- Fixes the position of a hinge carrier on a ring's plate, together with a fitted screw 73.5 away.
- Ring plate: 7.5 thick, reamed hole 16 H7. Fixed parts pass close behind it, so nothing may stand out there.
- The carrier lies on the plate, with a 16 H7 hole in line. It is 14 thick on one side of the ring and 15 on the other; one pin is to suit both, and nothing may stand out in front.
- A clamp pushes the carrier with 6 kN, 48 aside from the fitted screw.
- The carrier must come off the plate for repair, and the pin must come out from the front.
- 24 a year.

The off-centre push tries to turn the carrier about its fitted screw. If this pin alone resists, it takes 6 × 48/73.5 = 3.9 kN. Over 16 mm that is 20 N/mm² in shear, so plain C45 is ample.

The pin should stay in the carrier yet let go of the plate, so it has two fits. A 14 mm length at 16.05 is pressed into the carrier; it ends flush in the thinner one and 1 mm deep in the thicker. The nose, 7 long at 15.96, slides into the plate and stops 0.5 short of its back.

Only the front end can be reached, so it has an M10 thread, 9 deep, for a puller. In a steel carrier the interference of 0.032 to 0.05 presses on a solid pin with 206000 × 0.032/(2 × 16) = 206 N/mm² or more, up to 322; with friction of 0.12 over 14 mm such a pin holds with 17 to 27 kN. A threaded hole lets the pin give. With M6 it loses a tenth and still holds with 15 to 24 kN, but an M6 screw of class 8.8 yields at 13 kN and one of 12.9 at 22. With M10 it loses a third and holds with 11 to 18 kN, and an 8.8 screw bears 37 kN. The thread's drill point just passes the joint between carrier and plate, where the shear stays under 30 N/mm². Pins are turned from bar, and both fits are ground.

The model, in FreeCAD:

```python
"""Stub pin."""

import math
import FreeCAD as App
import Part
from FreeCAD import Vector

PITCH = {4: 0.7, 5: 0.8, 6: 1, 8: 1.25, 10: 1.5, 12: 1.75, 16: 2}
LEAD = 0.5  # lead-in chamfer of bores, spigots and shaft ends
SLIP = 0.04
PRESS = 0.05
FACE_T = 7.5
STUB_D = 16
CLAMP_FLANGE = 14


def revolved(*profile):
    """The solid of revolution of points (r, z) about z."""
    points = [Vector(r, 0, z) for r, z in profile]
    face = Part.Face(Part.makePolygon(points + points[:1]))
    return face.revolve(Vector(0, 0, 0), Vector(0, 0, 1), 360)


def tap_drill(d):
    return round(d - PITCH[d] + 0.001, 1)


def blind_thread(d, depth):
    """The room of a blind tapped hole under z = 0: thread, drilled run-out and point."""
    r, floor = tap_drill(d) / 2, depth + 3 * PITCH[d]
    return revolved((0, 0), (d / 2, 0), (d / 2, -depth), (r, -depth), (r, -floor), (0, -floor - r * math.tan(math.radians(20))))


def stepped(bore, *steps):
    """A turned pin along z from 0: steps are (diameter, length). Both ends have a lead-in."""
    profile, z = [], 0
    for d, length in steps:
        profile += [(d / 2, z), (d / 2, z + length)]
        z += length
    first, last = profile[0][0], profile[-1][0]
    return revolved((bore / 2, 0), (first - LEAD, 0), (first, LEAD), *profile[1:-1], (last, z - LEAD), (last - LEAD, z), (bore / 2, z))


def length_of(steps):
    return sum(length for _, length in steps)


def stub_steps(d):
    return [(d - SLIP, FACE_T - LEAD), (d + PRESS, CLAMP_FLANGE)]


def stub(d):
    """Pressed into the carrier. Its nose starts at z = 0 and lies in the ring's plate; the front end is up."""
    steps = stub_steps(d)
    pin = stepped(0, *steps)
    thread = blind_thread(10, 9)  # to draw it out; an M6 screw would yield before the press fit lets go
    return pin.cut(thread.translated(Vector(0, 0, length_of(steps))))


result = stub(STUB_D)
Part.show(result)
```
